- Guides the two jaws that pull a plastic runner from a mould.
- Datum: the underside of the air cylinder above, on its rod's axis.
- Cylinder: 40 x 25 mm body, 8 mm rod. Two through holes for M4, 14 mm either side of the rod in the long direction, lead to a threaded plate above.
- The rod carries a yoke, 28 x 14 mm, whose top moves between 12 and 22 mm below the datum.
- Jaws: 6 mm thick, on 4 mm steel dowels 65 mm below the datum, 7 mm either side of the axis. They swing outward 12 degrees.
- Each dowel takes about 200 N; the runner weighs 0.5 kg.
- Cycles with every shot, near a hot mould.
- Annual number: 300.

The jaws and yoke need a guide on two sides and freedom on the other two. The housing is therefore an upside-down U, 40 x 25 mm like the cylinder, with a slot right through.

The slot is 15.4 mm wide, which gives the yoke 0.7 mm on each side and leaves 4.8 mm walls. Across those walls a dowel's 200 N presses with only about 5 MPa. The dowel holes are 3.98 mm, so the dowels sit tight.

Height is tight at the top. The roof is 7 mm thick and the heads of two M4 screws hang 4 mm below it, so the yoke clears them by 1 mm. Those same long screws pass up through the cylinder and hold both parts.

The legs end 9 mm below the dowels. 6061-T6 is milled from block; hard anodising protects the slot where the yoke rubs. The dowel holes must be plugged for it: a coat of 0.04 mm would narrow them to 3.94 mm, too tight for the dowels.

The model, in OpenSCAD:

```openscad
// Grip housing. The solid's origin is the brief's datum; its y points up and its z runs along the 40 mm side.

$fn = 96;
eps = 0.01;

STAGE_D = 25;
JAW_PIN_SEAT = 3.98;
GRIP_W = 40;
GRIP_H = 74;
GRIP_ROOF = 7;
GRIP_SLOT = 15.4;
SLOT_R = 3.5;
JAW_X = 7;
JAW_Y = -65;
GRIP_BORE = 9;
SCREW_CLEARANCE = 4.5;  // M4
SCREW_Z = 14;

outer = STAGE_D / 2;
inner = GRIP_SLOT / 2;
roof_flat = inner - SLOT_R;  // half the flat width between the slot's rounded corners

module slot() {
    hull() {
        for (s = [-1, 1])
            translate([s * roof_flat, -GRIP_ROOF - SLOT_R])
                circle(SLOT_R);
        translate([-inner, -GRIP_H - eps])
            square([GRIP_SLOT, 1]);
    }
}

module outline() {
    difference() {
        translate([-outer, -GRIP_H])
            square([STAGE_D, GRIP_H]);
        slot();
    }
}

// Ends level with the roof; only its flat part opens into the slot.
module roof_bore() {
    translate([0, eps, 0])
        rotate([90, 0, 0]) {
            cylinder(d = GRIP_BORE, h = GRIP_ROOF + eps);
            intersection() {
                cylinder(d = GRIP_BORE, h = GRIP_ROOF + 2 * eps);
                translate([-roof_flat - eps, -GRIP_BORE, 0])
                    cube([2 * (roof_flat + eps), 2 * GRIP_BORE, GRIP_ROOF + 1]);
            }
        }
}

difference() {
    linear_extrude(GRIP_W, center = true)
        outline();

    // jaw pins
    for (s = [-1, 1])
        translate([-outer - eps, JAW_Y, s * JAW_X])
            rotate([0, 90, 0])
                cylinder(d = JAW_PIN_SEAT, h = STAGE_D + 2 * eps);

    roof_bore();

    // grip screws
    for (s = [-1, 1])
        translate([0, -GRIP_ROOF - eps, s * SCREW_Z])
            rotate([-90, 0, 0])
                cylinder(d = SCREW_CLEARANCE, h = GRIP_ROOF + 2 * eps);
}
```
